A round cover closes the outer end of the bend drive in a robot's wrist. It keeps grease in and hosed water out (IP65 and IP67). Heights are outward from the housing's end face.

- Housing: bore 156 mm, six M5 threads on a 176 mm circle. Twelve M8 threads on a 172 mm circle also open in its end face, and the cover must close them.
- A loose plate in that bore carries the drive's outer bearing. Its outer face lies 3 mm below the housing's, and the cover must keep it in place.
- The drive's end screw turns in the middle. Its head is 16 mm across and stands 2.5 mm proud; the 34 mm washer under it stays below the face. The shaft's end, 72 mm across, turns with it, 4 mm below the face.
- Grease passes the plate through 16 mm windows on a 124 mm circle, and needs an opening for an M10×1 taper plug.
- Nothing may catch on passing parts.
- Quantity: 1,500 a year.

Every face here is round, so the cover is turned from 6061-T6 and then drilled.

A spigot 3 mm long and 155.86 mm across centres it in the housing and reaches exactly to the bearing plate, which it holds in place. In the middle, a 60 mm recess goes 7 mm above the joint. The turning screw head keeps 4.5 mm of air there, and the shaft's end runs 1 mm under the spigot.

The flange is 194 mm across and 14 mm thick. That gives the six M5 heads counterbores 7 mm deep, so they lie below the surface, with 7 mm of metal under them. Outside the spigot the flange is flat and takes a liquid gasket.

The M10×1 plug hole sits 62 mm from the centre, on the circle of the plate's windows. But nothing fixes the loose plate's angle, and the spigot lies flat on it: with a plain spigot, a window turned about 12° away from the hole leaves grease no way through. So a ring groove 12 mm wide and 3 mm deep runs round the spigot's end, on the 124 mm circle, and the hole reaches the windows at any angle. The groove is 1 mm wider than the thread on each side, and the spigot still bears on the plate inside and outside it.

CAD program (build123d, mm):

```python
"""Bend cover."""

import math
from typing import NamedTuple
from build123d import *

STOCK = 3  # on cast faces that are machined
CHAMFER = 0.5
EASE = 0.02  # play of a sliding fit
RUN_OUT = 11  # the neck behind a spline, where the hob leaves it
PITCH = {3: 0.5, 4: 0.7, 5: 0.8, 6: 1, 8: 1.25, 10: 1.5, 12: 1.75, 16: 2}
CLEARANCE = {3: 3.4, 4: 4.5, 5: 5.5, 6: 6.6, 8: 9, 10: 11, 12: 13.5, 16: 17.5}
HEAD_D = {3: 5.5, 4: 7, 5: 8.5, 6: 10, 8: 13, 10: 16, 12: 18, 16: 24}  # ISO 4762
HARD_WASHERS = {8: (8.4, 16, 2), 12: (13, 28, 4)}  # under heads that bear on aluminium: bore, outside, thickness
PLUG_D = 10
PLUG_PITCH = 1


def up(z, x=0, y=0):
    return Pos(x, y, z)


def polar(r, angle):
    return r * math.cos(math.radians(angle)), r * math.sin(math.radians(angle))


def circle(d, count, start=0):
    return [polar(d / 2, start + 360 * k / count) for k in range(count)]


def triple(d, angles):
    """The same group of points three times round a circle."""
    return [polar(d / 2, post + a) for post in (0, 120, 240) for a in angles]


def on(place, points):
    return [place * Pos(x, y) for x, y in points]


class Holes(NamedTuple):
    """Drilled, tapped or reamed holes. A blind tapped hole is drilled three pitches deeper."""
    places: list
    d: float
    depth: float
    kind: str = "drill"
    through: bool = False
    fine: float = 0
    drilled: float = 0

    @property
    def pitch(self):
        return self.fine or PITCH[self.d]

    @property
    def drill_depth(self):
        return self.drilled or self.depth + (3 * self.pitch if self.kind == "tap" and not self.through else 0)


class Seat(NamedTuple):
    """A round face or recess. cored: the hole that is there before; above: metal over the face; fit: has a lead-in."""
    places: list
    d: float
    depth: float = 0
    cored: float = 0
    above: float = 0
    fit: bool = False


class LeadIn(NamedTuple):
    """The chamfer at the far mouth of a seat that is bored right through."""
    places: list
    d: float


class Spigot(NamedTuple):
    """What is left standing when a flange, across wide, is faced."""
    places: list
    d: float
    height: float
    across: float


class Flat(NamedTuple):
    """A cast pad, milled flat."""
    places: list
    w: float
    h: float
    above: float = STOCK + 1


class BackFace(NamedTuple):
    """The far side of a flange, thickness behind the place, faced from its rim in to the diameter d."""
    places: list
    d: float
    thickness: float
    across: float


class Spline(NamedTuple):
    """A side-fitting involute spline."""
    teeth: int
    start: float
    end: float
    module = 1
    pressure_angle = 25

    @property
    def thinning(self):
        return round(EASE + self.teeth / 1000, 2)

    @property
    def bore(self):
        return self.teeth - 1, self.start, self.end

    def step(self, side):
        """The shaft's end, with the length of the neck on that side of the teeth."""
        return self.teeth + 2, self.start - RUN_OUT * (side < 0), self.end + RUN_OUT * (side > 0)

    def neck(self, side):
        return (self.teeth - 3, *((self.end, self.end + RUN_OUT) if side > 0 else (self.start - RUN_OUT, self.start)))


class Turned(NamedTuple):
    """Steps (diameter, from, to) outside and inside; grooves outside and recesses inside likewise; splines on it, and the one broached in it."""
    outside: list
    inside: list = ()
    cuts: list = ()
    grooves: list = ()
    recesses: list = ()
    splines: list = ()
    broached: Spline = None
    keyway: tuple = ()  # width, reach from the axis, from, to


class Reducer(NamedTuple):
    """A bought cycloidal reducer; z runs from the carrier's output face into it."""
    length: float
    carrier_d: float
    bearing_d: float
    bearing_w: float
    discs: tuple
    bore: float
    post: tuple
    case: list
    case_screw: int
    case_bolts: list
    head_seat: float
    carrier_bolts: dict
    ratio: int
    crank_r: float = 0
    sun_d: float = 0
    dowel_d: int = 0
    dowels: list = ()
    posts: int = 3


def sliding(d):
    """A spigot or shaft end for a bore of d, with play that grows as the sizes' scatter does."""
    return round(d - 0.06 - d / 2000, 2)


def box(x0, x1, y0, y1, r=0):
    return [(x0, y0, r), (x1, y0, r), (x1, y1, r), (x0, y1, r)]


def bolted(place, points, d, depth, sunk=0, washer=False):
    """Clearance holes from the face that the heads or their washers bear on, counterbored where that lies sunk."""
    across = HARD_WASHERS[d][1] + 1 if washer else HEAD_D[d] + (2 if d > 8 else 1)
    bores = [Seat(on(place * up(sunk), points), across, sunk)] if sunk else []
    return [*bores, Holes(on(place, points), CLEARANCE[d], depth, through=True)]


WRIST_GEAR = Reducer(length=90, carrier_d=124, bearing_d=146, bearing_w=13, discs=(26, 60), bore=72, post=(46, 60, 31),
                     case=[(190, 6, 78), (156, 78, 88)], case_screw=8, case_bolts=circle(172, 12), head_seat=12,
                     carrier_bolts={10: triple(106, (-23, 0, 23))}, ratio=59, dowel_d=10, dowels=circle(106, 1, 60))
LID_SCREWS = circle(176, 6, 15)
LID_H = 14
LID_PORT_R = 62
LID_PORT = up(LID_H, 0, LID_PORT_R)
LID_GROOVE_W = 12  # in the spigot's end; it joins the grease hole to the plate's windows at any angle
BEND_COVER = Turned([(sliding(WRIST_GEAR.case[1][0]), -3, 0), (194, 0, LID_H)], [(60, -3, 7)],
                    [*bolted(up(7), LID_SCREWS, 5, 7, 7), Holes([LID_PORT], PLUG_D, LID_H + 3, "tap", True, PLUG_PITCH)])


def outline(corners):
    """A face bounded by straight lines through corners (x, y), rounded where a radius follows."""
    points, spans = [Vector(*c[:2]) for c in corners], []
    for k, (corner, p) in enumerate(zip(corners, points)):
        r = corner[2] if len(corner) > 2 else 0
        a, b = (points[k - 1] - p).normalized(), (points[(k + 1) % len(points)] - p).normalized()
        half = math.radians(a.get_angle(b)) / 2
        spans.append((p + a * r / math.tan(half), p + (a + b).normalized() * (r / math.sin(half) - r), p + b * r / math.tan(half)) if r else (p,))
    edges = []
    for span, following in zip(spans, spans[1:] + spans[:1]):
        edges += [Edge.make_three_point_arc(*span)] if len(span) > 1 else []
        edges.append(Edge.make_line(span[-1], following[0]))
    face = Face(Wire(edges))
    return face if face.normal_at().Z > 0 else outline(corners[::-1])


def revolved(corners):
    """A solid about z from corners (radius, z, rounding)."""
    return Solid.revolve(Plane.XZ * outline(corners), 360, Axis.Z)


def ring(outer, inner, z0, z1):
    return revolved(box(inner / 2, outer / 2, z0, z1))


def block(corners, height, r=0, draft=0):
    """An extrusion from z = 0 with draft and a rounded top edge."""
    with BuildPart() as solid:
        extrude(outline(corners), height, taper=draft)
        if r:
            fillet(solid.edges().group_by(Axis.Z)[-1], r)
    return solid.part


def cut(*solids):
    add(list(solids), mode=Mode.SUBTRACT)


def cutter(feature):
    """The room that one machined feature takes out."""
    if isinstance(feature, Holes):
        r, depth, deepest = feature.d / 2, feature.depth, feature.drill_depth
        core = r - feature.pitch / 2 if feature.kind == "tap" else r
        pilot = [(core, -depth), (core, -deepest)] if deepest > depth else []
        return revolved([(0, 0), (r, 0), (r, -depth), *pilot, (0, -deepest)])
    if isinstance(feature, Seat):
        r, top = feature.d / 2, feature.above
        mouth = [(r + CHAMFER, 0), (r, -CHAMFER)] if feature.fit else [(r, top)]
        return revolved([(0, top), *mouth, (r, -feature.depth), (0, -feature.depth)])
    if isinstance(feature, LeadIn):
        return revolved([(0, 0), (feature.d / 2 + CHAMFER, 0), (feature.d / 2 - CHAMFER, -2 * CHAMFER), (0, -2 * CHAMFER)])
    if isinstance(feature, Spigot):
        return ring(feature.across, feature.d, 0, feature.height + 1)
    if isinstance(feature, Flat):
        return block(box(-feature.w / 2, feature.w / 2, -feature.h / 2, feature.h / 2, 10), feature.above)
    if isinstance(feature, BackFace):
        return ring(feature.across, feature.d, -feature.thickness - 2 * STOCK, -feature.thickness)
    return up(-feature.depth) * block(feature.corners, feature.depth)


def machine(features):
    tools = [place * tool for feature, tool in zip(features, map(cutter, features)) for place in feature.places]
    if tools:
        cut(*tools)


def contour(steps, side):
    """Corners (radius, z) along turned steps, each outside corner chamfered; side is 1 for a shaft and -1 for a bore."""
    points = []
    for k, (d, z0, z1) in enumerate(steps):
        for z, way, other in ((z0, 1, steps[k - 1] if k else None), (z1, -1, steps[k + 1] if k + 1 < len(steps) else None)):
            screw_hole = side < 0 and d < 14
            proud = d and (other is None or other[0] and side * (d - other[0]) > 2 * CHAMFER and not screw_hole) and z1 - z0 > 2 * CHAMFER
            points += [(d / 2 - side * CHAMFER, z), (d / 2, z + way * CHAMFER)][::way] if proud else [(d / 2, z)]
    return points


def mitre_point(gear, rise, scale=1):
    """Radius and z of a point on the back cone, rise above the pitch circle, drawn toward the apex by scale."""
    r, step = gear.module * gear.teeth / 2, rise / math.sqrt(2)
    return (r + step) * scale, (r - step) * scale


def mitre_toe(gear):
    return 1 - gear.width * math.sqrt(2) / (gear.module * gear.teeth)


def mitre_blank(gear):
    tip, root = gear.addendum * gear.module, -gear.dedendum * gear.module
    heel = mitre_point(gear, root - 0.5)
    return [mitre_point(gear, tip, mitre_toe(gear)), mitre_point(gear, tip), heel, (heel[0], gear.back)]


def profiles(piece, mitre=None):
    """The outer and inner contour of a turned piece, both rising along z."""
    outer = contour(piece.outside, 1)
    if mitre:
        outer = mitre_blank(mitre) + contour([(mitre.module * mitre.teeth, mitre.back, mitre.back), *piece.outside], 1)[2:]
    z, steps = outer[0][1], []
    for d, z0, z1 in piece.inside:
        steps += [(0, z, z0)] * (z0 > z) + [(d, max(z0, z), z1)]
        z = z1
    return outer, contour(steps + [(0, z, outer[-1][1])] * (z < outer[-1][1]), -1)


def turn(piece, mitre=None):
    """Revolves a turned piece, then cuts its grooves, splines, keyway and holes."""
    outer, inner = profiles(piece, mitre)
    revolve(Plane.XZ * outline(outer + inner[::-1]), Axis.Z)
    for d, z0, z1 in piece.grooves:
        cut(ring(d + 10, d, z0, z1))
    for d, z0, z1 in piece.recesses:
        cut(ring(d, 0, z0, z1))
    for spline in piece.splines:
        hob(spline)
    if piece.broached:
        extrude(up(piece.broached.start) * Face(broach_outline(piece.broached)), piece.broached.end - piece.broached.start, dir=(0, 0, 1), mode=Mode.SUBTRACT)
    if piece.keyway:
        w, reach, z0, z1 = piece.keyway
        cut(up(z0) * block(box(0, reach, -w / 2, w / 2), z1 - z0))
    machine(piece.cuts)


def half_tooth(gear, teeth, r, thinning):
    """Half the angle that an involute tooth takes at radius r."""
    alpha = math.radians(gear.pressure_angle)
    roll = math.acos(min(gear.module * teeth / 2 * math.cos(alpha) / r, 1))
    return math.degrees((math.pi * gear.module / 2 - thinning) / (gear.module * teeth) + math.tan(alpha) - alpha - math.tan(roll) + roll)


def teeth_outline(gear, dedendum, addendum, thinning):
    """Involute teeth all round; one stands on +x."""
    m, z = gear.module, gear.teeth
    root, tip = m * (z / 2 - dedendum), m * (z / 2 + addendum)
    base = m * z / 2 * math.cos(math.radians(gear.pressure_angle))
    foot = base if base > root + 0.1 else root
    edges = []
    for k in range(z):
        rising, falling, following = ([polar(r, (k + later) * 360 / z + side * half_tooth(gear, z, r, thinning)) for r in (root, foot, m * z / 2, tip)]
                                      for later, side in ((0, -1), (0, 1), (1, -1)))
        below = [Edge.make_line(*rising[:2]), Edge.make_line(*falling[1::-1])] if foot > root else []
        edges += [*below[:1], Edge.make_three_point_arc(*rising[1:]), Edge.make_line(rising[3], falling[3]),
                  Edge.make_three_point_arc(*falling[:0:-1]), *below[1:], Edge.make_line(falling[0], following[0])]
    return Wire(edges)


def broach_outline(spline):
    return teeth_outline(spline, 0.6, 1.15, 0)


def hob(gear):
    """Cuts the gaps of a spur gear or a spline."""
    gaps = Face(Wire.make_circle(gear.module * (gear.teeth / 2 + 2)), [teeth_outline(gear, 1.25, 1.05, gear.thinning)])
    extrude(up(gear.start) * gaps, gear.end - gear.start, dir=(0, 0, 1), mode=Mode.SUBTRACT)


with BuildPart() as cover:
    turn(BEND_COVER)
    cut(ring(2 * LID_PORT_R + LID_GROOVE_W, 2 * LID_PORT_R - LID_GROOVE_W, -3, 0))

result = cover.part
```
